Each air mount of a vibration-isolating table needs a cup that joins it to a steel air tank. Datum: the tank's flat top, 88 mm wide, with a 68.5 mm hole.

- The cup closes that hole airtight and for good. The tank is 4 mm thick and 42 mm high inside, and air must pass under the cup.
- The mount's cover ring, 80 mm across, seals on top of the cup with an O-ring of 58 mm bore and 2 mm cord. A 57.6 mm spigot centres it. Six M4 screws on a 70 mm circle hold it.
- A piston flange, 52 mm across, comes down to 9 mm below the datum.
- A 28 mm tube is welded into the middle of the floor and hangs below.
- A damping jet screws into the floor from above: M6, head 10 mm across and 3 mm high, with a 1.5 mm plain neck.
- Dry air or nitrogen at up to 6.9 bar. This lifts the cover with about 2,150 N.
- 600 a year.

The cup is welded to a steel tank, so it is turned from weldable S235. Its 68 mm body drops into the hole, and an 80 mm flange rests on the flat.

Welding heat pulls the seat out of flat, and the O-ring would then leak. So the seat is skimmed after welding, and the threads are cut after that. The O-ring lies in a step 63 mm across and 1.5 mm deep, which squeezes its 2 mm cord by a quarter.

Each screw holds 2,150 / 6 = 360 N. The flange is 9 mm thick so that the M4 holes, almost 8 mm deep with their points, stay blind. Drilled through, they would open into the gap around the body and leak tank air.

The 58 mm bore ends 14 mm below the tank's top, which leaves 2 mm between piston flange and jet head. The jet hole is 22 mm off centre, where its head fits between tube and wall. The 6 mm floor gives the jet 4.5 mm of thread below its neck.

CAD program (build123d, mm):

```python
"""Chamber."""

from math import radians, tan
from build123d import *

CORE = {4: 3.3, 6: 5, 10: 8.5}  # tap drills
LEAD_IN = 1
MOUNT_D = 80
MOUNT_PCD = 70
MOUNT_SCREWS = 6
MOUNT_SCREW = 4
CHAMBER_D, CHAMBER_BORE, CHAMBER_FLANGE, CHAMBER_L, CHAMBER_FLOOR = 68, 58, 9, 20, 6
MOUNT_THREAD = 5.6
MOUNT_DRILL = 6.8
GLAND_D = 63
GLAND_H = 1.5
JET = 6
JET_X = 22
TAIL_D = 28
TAIL_HOLE = TAIL_D + 0.25
POINT = tan(radians(31))  # a drill's point is this much of its radius long
FLOOR_Z = CHAMBER_FLOOR - CHAMBER_L  # height over the tank's flat top
UP, DOWN = (Align.CENTER, Align.CENTER, Align.MIN), (Align.CENTER, Align.CENTER, Align.MAX)


def boss(d, z0, z1, mode=Mode.ADD):
    """A cylinder on the z axis of the current places, between two heights."""
    with Locations((0, 0, min(z0, z1))):
        Cylinder(d / 2, abs(z1 - z0), align=UP, mode=mode)


def bore(d, z0, z1):
    boss(d, z0, z1, Mode.SUBTRACT)


def drilled(d, depth):
    """A blind hole with its point, down from the current places."""
    bore(d, 0, -depth)
    with Locations((0, 0, -depth)):
        Cone(0, d / 2, d / 2 * POINT, align=DOWN, mode=Mode.SUBTRACT)


def tapped(d, core, thread, depth):
    drilled(core, depth)
    bore(d, 0, -thread)


def rim(part, d, z):
    """The round edge of that diameter and height about the z axis."""
    return part.edges().filter_by(GeomType.CIRCLE).filter_by(lambda e: abs(2 * e.radius - d) + abs(e.arc_center - Vector(0, 0, z)) < 0.01)


with BuildPart() as cup:
    boss(MOUNT_D, 0, CHAMBER_FLANGE)
    boss(CHAMBER_D, 0, -CHAMBER_L)
    bore(CHAMBER_BORE, CHAMBER_FLANGE, FLOOR_Z)
    bore(GLAND_D, CHAMBER_FLANGE, CHAMBER_FLANGE - GLAND_H)
    Hole(TAIL_HOLE / 2)
    with Locations((JET_X, 0)):
        Hole(JET / 2)
    chamfer(rim(cup, CHAMBER_D, -CHAMBER_L), LEAD_IN)
    with Locations((0, 0, CHAMBER_FLANGE)), PolarLocations(MOUNT_PCD / 2, MOUNT_SCREWS):
        tapped(MOUNT_SCREW, CORE[MOUNT_SCREW], MOUNT_THREAD, MOUNT_DRILL)

result = cup.part
```
